This plate is the floor of a small quadcopter's body and also feeds its four speed controllers. Datum: where the arms' centrelines cross, 2.5 mm ahead of the plate's mid-length, x right as seen from the front, y rearward.

- Arms at 45°, 135°, 225° and 315°: each foot covers radius 59.5 to 68, with M2.5 threads at radius 63, 10 either side of the arm's centreline.
- Two leg flanges below, centred at x ±43.25, y 2.5: M3 threads on 24.5 x 27.
- Four rail hangers below at (±30, ±65.5), alternatively at y ±24: 2.5 mm screws 14 apart in x, with a 3.9 mm peg midway.
- An XT60 or a Deans T plug at the front, contacts 7.2 apart.
- Each arm pulls or pushes with 235 N in the plate's plane; each leg brings up to 5.5 N m in a drifting landing.
- 60 A at 16.8 V, without loose wiring.
- Leads must pass through the plate.
- 20,000 a year.

The plate must be structure and conductor at once. A 1.6 mm FR4 circuit board does both: it insulates, takes copper on two faces and is stiff in its own plane, where the arms load it. Over 79 mm of length, of which the middle slot takes 38, a leg can bend it to 5,500 / (41 x 1.6² / 6) = 314 MPa. FR4 may break from about 345 MPa across its weave, so the margin is thin: to be tested under the full load before the plate is ordered in number, and if it fails, the three middle slots must go.

Plus has the upper face and minus the lower, each a sheet of 105 µm copper over the whole plate. For 60 A at a rise of about 20 K with both faces warming the one board, each sheet must be at least 25 mm wide in all; at 70 µm it would be 37 mm. Between the screw heads of the front hangers there is room for 39 mm, but the window behind them leaves only 2 x 14.8 = 29.6 mm, 7 mm too little for 70 µm. The copper stays 1 mm clear of every screw hole, screw head and insert, as a screw would short the two faces, and also of every edge and of the other pole's plug holes. Solder mask covers it, except round the plug holes and at a pad on each face at radius 50 on each arm's centreline, for the controllers' leads. The copper weighs about 28 g. It lies on a full 1.6 mm of laminate, which the bending sum counts on and the model shows alone; with it the plate is 1.8 mm thick. The artwork is still to be drawn to these figures before the plate is made; without it the plate feeds nothing.

The outline is 118 wide and 198 long. Its slanted corners pass 1.6 mm beyond the arm feet, so each foot is fully backed. A 57 mm wide tab at the front carries the plug holes: two 4.5 mm holes for the XT60 at x = 9 and two slots at right angles for the Deans T at x = -9, both clear of the hangers.

Screw holes are 2.7 for M2.5 and 3.2 for M3. The 4 mm holes take the hanger pegs with 0.1 play. Two 21 x 13 windows pass leads, a 12 mm hole lies over one leg, and the long slots take ties.

The model, in build123d:

```python
"""Lower plate."""

from build123d import *

ARM_ANGLES = (45, 135, 225, 315)
BOARD = 1.6  # laminate alone: the artwork adds 0.105 of copper to each face, plus above and minus below
M25_CLEAR, M3_CLEAR = 2.7, 3.2
ARM_SCREW_R = 63
FOOT_SCREWS = ((ARM_SCREW_R, 10), (ARM_SCREW_R, -10))
SLOT_W = 3
LOWER_HALF, LOWER_SIDE = 59, 39.5
SHOULDER_X, SHOULDER_Y = 41, 70.5
TAB_HALF, FRONT_TAB, REAR_TAB = 28.5, 96.5, 101.5
LOWER_R, FRONT_TAB_R = 3, 5.5
CABLE_WINDOW, CABLE_WINDOW_Y, CABLE_WINDOW_R = (21, 13), 46.5, 3.5
LOWER_SLOTS = (  # x, y, length, width
    (0, 0, 38, SLOT_W), (-9, 0, 28, SLOT_W), (9, 0, 28, SLOT_W),
    (0, 78, 38, SLOT_W), (-17, 76.5, 41, 4), (17, 76.5, 41, 4),
)
LEAD_HOLE_X, LEAD_HOLE_D = -44.5, 12
HANGER_Y, SPARE_HANGER_Y, HANGER_SCREW_PITCH, HANGER_MID_HOLE = 65.5, 24, 14, 4
PLUG_X, PLUG_Y = 9, -73  # the plus pins of the two battery plugs; each minus pin lies one pitch nearer the tab's end
PLUG_PITCH, XT60_HOLE = 7.2, 4.5  # XT60 plug, on the right
T_PLUG_SLOTS = ((5.5, 1.4), (1.4, 4.5))  # Deans T plug, on the left: the cross blade is plus
LEG_X, LEG_Y = 43.25, 2.5
LEG_SCREW_PITCH = (24.5, 27)
RAIL_PITCH = 60
PLUG_ROWS = (PLUG_Y, PLUG_Y - PLUG_PITCH)
SIDES = (1, -1)


def round_the_arms(points):
    """Points given along one arm, for all four."""
    return [tuple(Vector(p).rotate(Axis.Z, angle))[:2] for angle in ARM_ANGLES for p in points]


HANGER_PLACES = [(sx * RAIL_PITCH / 2, sy * HANGER_Y) for sy in SIDES for sx in SIDES]
HANGER_SCREWS = [(x + s * HANGER_SCREW_PITCH / 2, y) for x, y in HANGER_PLACES for s in SIDES]
FLANGE_HOLES = [(sx * LEG_SCREW_PITCH[0] / 2, sy * LEG_SCREW_PITCH[1] / 2) for sx in SIDES for sy in SIDES]
LEG_SCREWS = [(s * LEG_X + x, LEG_Y + y) for s in SIDES for x, y in FLANGE_HOLES]
SPARE_ROWS = [(sx * RAIL_PITCH / 2, sy * SPARE_HANGER_Y) for sy in SIDES for sx in SIDES]
LOWER_HOLES = (  # diameter, places
    (M25_CLEAR, round_the_arms(FOOT_SCREWS) + HANGER_SCREWS),
    (M25_CLEAR, [(x + s * HANGER_SCREW_PITCH / 2, y) for x, y in SPARE_ROWS for s in SIDES] + [(-RAIL_PITCH / 2, 0)]),
    (HANGER_MID_HOLE, HANGER_PLACES + SPARE_ROWS),
    (M3_CLEAR, LEG_SCREWS),
)


def lower_plate_outline():
    """Edge, windows and slots of the power plate."""
    chamfer_end = LOWER_SIDE + LOWER_HALF - SHOULDER_X
    side = [(TAB_HALF, SHOULDER_Y), (SHOULDER_X, SHOULDER_Y), (SHOULDER_X, chamfer_end), (LOWER_HALF, LOWER_SIDE)]
    right = [(TAB_HALF, -FRONT_TAB), *[(x, -y) for x, y in side], *reversed(side), (TAB_HALF, REAR_TAB)]
    with BuildSketch() as plate:
        Polygon(*right, *[(-x, y) for x, y in reversed(right)], align=None)
        fillet(plate.vertices().sort_by(Axis.Y)[2:], LOWER_R)
        fillet(plate.vertices().sort_by(Axis.Y)[:2], FRONT_TAB_R)
        with Locations((0, CABLE_WINDOW_Y), (0, -CABLE_WINDOW_Y)):
            RectangleRounded(*CABLE_WINDOW, CABLE_WINDOW_R, mode=Mode.SUBTRACT)
        for x, y, length, width in LOWER_SLOTS:
            with Locations((x, y)):
                SlotOverall(length, width, rotation=90, mode=Mode.SUBTRACT)
        with Locations((LEAD_HOLE_X, 0)):
            Circle(LEAD_HOLE_D / 2, mode=Mode.SUBTRACT)
    return plate.sketch


outline = lower_plate_outline()
with BuildPart() as plate:
    extrude(outline, BOARD, dir=(0, 0, 1))
    for diameter, places in LOWER_HOLES:
        with Locations(*places):
            Hole(diameter / 2)
    # Plated holes and slots for a battery plug, XT60 or Deans T
    with BuildSketch():
        for y, slot in zip(PLUG_ROWS, T_PLUG_SLOTS):
            with Locations((PLUG_X, y)):
                Circle(XT60_HOLE / 2)
            with Locations((-PLUG_X, y)):
                SlotOverall(max(slot), min(slot), rotation=0 if slot[0] > slot[1] else 90)
    extrude(amount=BOARD, mode=Mode.SUBTRACT)

result = plate.part
```
